The carrier takes the load of three planet gears and turns a belt pulley; 3,000 are needed a year. From the gearbox's mounting face, positive towards the gears, the 14 mm output shaft ends at -35 mm with a 5 x 5 x 20 key centred at -22 mm, a 20 x 42 x 12 bearing lies from -2 to 10 mm with a circlip in front, and a 42.5 mm housing bore is free from 14.5 mm on. The planets, 21.2 mm across and 10 mm wide, start at 24 mm on 6 m6 x 20 pins, 13 mm from the axis at 0, 119.08 and 240.92 degrees, between 0.5 mm washers with 0.1 mm play each side; a screwed cheek holds the pins' last 4 mm and a second bearing centred at 46 mm, while the belt at -25 mm brings 43 N m and 2,250 N at the peak.

Shaft and cage are one piece of 42CrMo4, so no joint lies between them. It is turned, the cage is milled, and the bearing journal is ground to 20.01 mm.

The belt bends the shaft most at the journal's shoulder. A 1.5 mm radius there leaves 2,250 x 18.5/269 = 155 MPa at its end.

The drum is 41 mm across and clears the housing by 0.75 mm. Three 22.5 mm wide windows, open to the rim, let the planets in. What remains is three posts, 11.2 mm high: the planet, two washers and 0.2 mm of play. They take the cheek's M3 screws.

The pin holes are 5.98 mm, a press fit. They are blind, because holes from 10 to 16 mm off the axis would cut the 25 mm neck behind the bearing. They cannot be reamed together with the cheek's, so all three are trued and reamed in one setting, within 0.012 mm.

CAD program (FreeCAD, mm):

```python
"""Carrier. Output shaft and planet cage in one; the posts carry the cheek and set the planets' end play."""

import math
import FreeCAD as App
import Part
from FreeCAD import Vector

SHAFT_D = 14
BEARING_FIT = 0.01
CLOSE = 0.015
LEAD = 0.5  # lead-in chamfer
PITCH = {2: 0.4, 3: 0.5, 4: 0.7, 5: 0.8}
TAP_DRILL = {2: 1.6, 3: 2.5, 4: 3.3, 5: 4.2}
B6004 = (20, 42, 12, 27)
KEY_W = 5
KEY_L = 20
KEY_SHAFT_DEPTH = 3
MODULE = 0.4
SUN_TEETH, PLANET_TEETH, RING_TEETH, PLANETS = 13, 52, 117, 3
MESH_STEP = 360 / (SUN_TEETH + RING_TEETH)  # a planet meshes only at whole steps, so the three stand 43, 44 and 43 steps apart
PIN_ANGLES = [MESH_STEP * round(360 * k / PLANETS / MESH_STEP) for k in range(PLANETS)]
ORBIT = MODULE * (SUN_TEETH + PLANET_TEETH) / 2
FRONT_BEARING_X = -2
SHAFT_END_X, SHAFT_STEP_X, KEY_X = -35, -5, -22
SHAFT_STEP_R = 1.5  # the belt bends the shaft at this shoulder
CARRIER_D = 41
CARRIER_X = 15
CARRIER_T = 8.4
CARRIER_NECK_D = 25
PLANET_ROOM_D, SUN_ROOM_D = 22.5, 22  # what is left between these stands as three posts
PIN_D = 6
PIN_SEAT = 4.8
THRUST_T = 0.5
END_PLAY = 0.1
PIN_HOLE, PLANET_W = PIN_D - 0.02, 10
CARRIER_FACE_X = CARRIER_X + CARRIER_T
PLANET_X = CARRIER_FACE_X + THRUST_T + END_PLAY
CHEEK_X = PLANET_X + PLANET_W + END_PLAY + THRUST_T
CHEEK_CIRCLE = 34
CHEEK_TAP = 7
OUTPUT_CLIP = dict(groove=19, slot=1.3, t=1.2, lug=4, b=2.6, hole=2, wide=4, gap=3.6)  # DIN 471 20 x 1.2
CENTRE_TAP = 11


def polar(r, angle):
    return (r * math.cos(math.radians(angle)), r * math.sin(math.radians(angle)))


def circle_of(d, count, start=0):
    return [polar(d / 2, start + 360 * k / count) for k in range(count)]


CHEEK_SCREWS = circle_of(CHEEK_CIRCLE, PLANETS, 180 / PLANETS)
PINS = [polar(ORBIT, angle) for angle in PIN_ANGLES]
UP = Vector(0, 0, 1)
DOWN = Vector(0, 0, -1)


def contour(rows):
    """The points of a turned outside in the XZ plane, with its chamfers; both ends meet a flat face."""
    points = [Vector(row[0] / 2, 0, row[1]) for row in rows]
    face = Vector(-1, 0, 0)
    points, out = [points[0] + face, *points, points[-1] + face], []
    for before, here, after, row in zip(points, points[1:], points[2:], rows):
        out += [here + (side - here).normalize() * row[2] for side in (before, after)] if len(row) > 2 else [here]
    return out


def half_section(outside):
    """The face to revolve: between an outside and the axis."""
    outer = contour(outside)
    inner = [Vector(0, 0, outer[-1].z), Vector(0, 0, outer[0].z)]
    return Part.Face(Part.makePolygon(outer + inner + [outer[0]]))


def ring(bore, outside, z, width):
    base = Vector(0, 0, z)
    return Part.makeCylinder(outside / 2, width, base).cut(Part.makeCylinder(bore / 2, width, base))


def drill(part, places, d, depth, point=False, way=DOWN):
    """Holes that go into the part from each place, flat or ending in the drill's point."""
    for place in places:
        tool = Part.makeCylinder(d / 2, depth, place, way)
        if point:
            tool = tool.fuse(Part.makeCone(d / 2, 0, 0.3 * d, place + way * depth, way))
        part = part.cut(tool)
    return part


def tap(part, places, d, depth, spare=3, way=DOWN):
    """Blind tapped holes, drilled some pitches deeper."""
    part = drill(part, places, d, depth, way=way)
    return drill(part, places, TAP_DRILL[d], depth + spare * PITCH[d], point=True, way=way)


def on(z, points):
    return [Vector(u, v, z) for u, v in points]


def keyway(z):
    """A closed keyway on the +x side of a 14 mm shaft."""
    x = SHAFT_D / 2 - KEY_SHAFT_DEPTH
    r = KEY_W / 2
    low, high = z - KEY_L / 2, z + KEY_L / 2
    a, b = Vector(x, r, low + r), Vector(x, r, high - r)
    c, d = Vector(x, -r, high - r), Vector(x, -r, low + r)
    slot = Part.Wire([
        Part.LineSegment(a, b).toShape(),
        Part.Arc(b, Vector(x, 0, high), c).toShape(),
        Part.LineSegment(c, d).toShape(),
        Part.Arc(d, Vector(x, 0, low), a).toShape(),
    ])
    return Part.Face(slot).extrude(Vector(KEY_W, 0, 0))


FRONT_BEARING_END = FRONT_BEARING_X + B6004[2]
JOURNAL_D = B6004[0] + BEARING_FIT
CARRIER_OUTSIDE = [(SHAFT_D - CLOSE, SHAFT_END_X, LEAD), (SHAFT_D - CLOSE, SHAFT_STEP_X), (JOURNAL_D, SHAFT_STEP_X, 0.3), (JOURNAL_D, FRONT_BEARING_END),
                   (CARRIER_NECK_D, FRONT_BEARING_END), (CARRIER_NECK_D, CARRIER_X), (CARRIER_D, CARRIER_X, 0.3), (CARRIER_D, CHEEK_X, 0.3)]
CARRIER_GROOVE_Z = FRONT_BEARING_X - OUTPUT_CLIP["slot"]


def planet_window():
    """Open to the rim, round the pin on +x."""
    r, z = PLANET_ROOM_D / 2, CARRIER_FACE_X
    start, end = Vector(ORBIT, r, z), Vector(ORBIT, -r, z)
    sides = Part.makePolygon([start, Vector(CARRIER_D, r, z), Vector(CARRIER_D, -r, z), end])
    arc = Part.Arc(end, Vector(ORBIT - r, 0, z), start).toShape()
    return Part.Face(Part.Wire(sides.Edges + [arc])).extrude(Vector(0, 0, CHEEK_X - CARRIER_FACE_X))


carrier = half_section(CARRIER_OUTSIDE).revolve(Vector(0, 0, 0), UP, 360)
step_edges = [e for e in carrier.Edges if isinstance(e.Curve, Part.Circle) and abs(e.CenterOfMass.z - SHAFT_STEP_X) < 1e-4]
carrier = carrier.makeFillet(SHAFT_STEP_R, [min(step_edges, key=lambda e: e.Curve.Radius)])
carrier = carrier.cut(ring(OUTPUT_CLIP["groove"], CARRIER_NECK_D, CARRIER_GROOVE_Z, OUTPUT_CLIP["slot"]))
carrier = carrier.cut(keyway(KEY_X))
carrier = carrier.cut(Part.makeCylinder(SUN_ROOM_D / 2, CHEEK_X - CARRIER_FACE_X, Vector(0, 0, CARRIER_FACE_X)))
for angle in PIN_ANGLES:
    carrier = carrier.cut(planet_window().rotated(Vector(0, 0, 0), UP, angle))
carrier = carrier.removeSplitter()
carrier = drill(carrier, on(CARRIER_FACE_X, PINS), PIN_HOLE, PIN_SEAT + 0.6, point=True)
carrier = tap(carrier, on(CHEEK_X, CHEEK_SCREWS), 3, CHEEK_TAP)
carrier = tap(carrier, [Vector(0, 0, SHAFT_END_X)], 5, CENTRE_TAP, way=UP)

result = carrier.removeSplitter()
Part.show(result)
```
